The arm of a toy robot ends in a door panel. A link that steers the panel reaches between two of its lugs, and needs a pivot there.

Measured down from the top of the upper lug:

- upper lug to 2.1 mm, lower lug from 5.7 to 7.7 mm, both ABS with 1.97 mm holes in line
- the link's end between them is 3.2 mm thick, with a 2.1 mm hole, and swings 80 degrees
- side force: 2.4 N, at which the arm's overload joint gives way
- fitted from above, in one push, once the panel hangs in place
- it must stay in for the life of the toy, which is dropped now and then
- 200,000 a year, at the lowest price

Strength is no issue: 2.4 N over two sections of 3.14 mm² is 0.4 MPa. Staying in place and price decide.

I head the pin from 2 mm steel wire, which wastes no metal and makes head and tip in one blow. A turned pin would look the same and cost more. The shank is 0.03 mm larger than the holes in the lugs, so it grips both of them, while the link turns on it with 0.1 mm of play.

The head, 3.4 mm across and 0.7 mm high, stops the push on the upper lug, so the depth needs no gauge. The shank is 8 mm long. It passes through both lugs and shows about 0.3 mm below, which proves at a glance that the lower hole is filled.

The tip narrows to 1.6 mm over its last 0.3 mm. It finds the link's hole and then the lower lug without shaving the plastic.

The model, in build123d:

```python
"""Door pin."""

from build123d import *

LINK_PIN = 2
DOOR_PIN_L = 8


def headed_profile(d, long):
    """(r, z): the head stands on z = 0, the shank points to -z."""
    return [(0, -long), (0.4 * d, -long), (d / 2, 0.15 * d - long), (d / 2, 0), (0.85 * d, 0), (0.85 * d, 0.25 * d), (0.75 * d, d / 3), (0, d / 3)]


d = LINK_PIN
long = DOOR_PIN_L

with BuildPart() as pin:
    with BuildSketch(Plane.XZ):
        Polygon(*headed_profile(d, long), align=None)
    revolve(axis=Axis.Z)

result = pin.part
```
